- Job: sit behind a girth seam of an air tank while it is welded from outside, and catch the molten metal. It stays in for good.
- Fits the shell's bore, 1,050.9 mm in diameter, and is centred on the joint between shell and head.
- The joint: square shell edge against a head bevelled at 60 degrees, with a 1.6 mm land next to the strip. The groove is 11 mm wide at the outside.
- It must lie close to the bore all round, and locate the head as it is pushed on.
- It carries no pressure load. Wet air inside the tank.
- Two per tank, 1,000 a year.

The strip only has to back up an arc, so mild steel S235 is enough. Flat bar comes at the right width and thickness and needs only rolling to a hoop.

At 38.1 mm wide it reaches 19 mm to each side of the joint. That covers the root of the weld and leaves a collar to guide the head on. At 4.76 mm thick it gives the arc solid metal to run into once the 1.6 mm land has melted, and a split hoop of it still springs into the shell. A closed hoop couldn't spring: with 0.4 mm of play on the diameter it would jam or hang loose, as a rolled shell varies by more than that. So the hoop is split. It takes about 3,300 mm of bar, where a bore of exactly 1,050.9 mm needs 3,287 mm. Its ends are trimmed to meet without a gap when the hoop is sprung out against the bore, then welded together from inside, well away from the shell's own seam.

The program draws it 1,050.5 mm across, with a gap of 0.2 mm all round and at the split. The real hoop has neither: it is trimmed to its own shell, sprung out and tacked tight to the bore. The cost is a ledge 4.8 mm wide inside the tank, where some damp can sit.

The model, in CadQuery:

```python
"""Backing strip. Its lower edge is at z = 0, so the joint it is centred on is at z = 19.05."""

import cadquery as cq

IN = 25.4
TANK_R = 21 * IN
WALL = 7.94  # 5/16 in plate
BACKING_W, BACKING_T = 1.5 * IN, 4.76  # sprung into the shell before it is tacked
SNUG = 0.2  # between faces that are tacked together
BORE_R = TANK_R - WALL
BACKING_R = BORE_R - SNUG
outside = 2 * BACKING_R
bore = 2 * (BACKING_R - BACKING_T)
length = BACKING_W

result = (
    cq.Workplane("XY")
    .circle(outside / 2)
    .circle(bore / 2)
    .extrude(length)
    # split on +x, so that it springs; the ends are trimmed to meet in the bore, then welded together from inside
    .cut(cq.Workplane("XY").box(TANK_R, SNUG, 3 * length, centered=(False, True, True)))
)
```
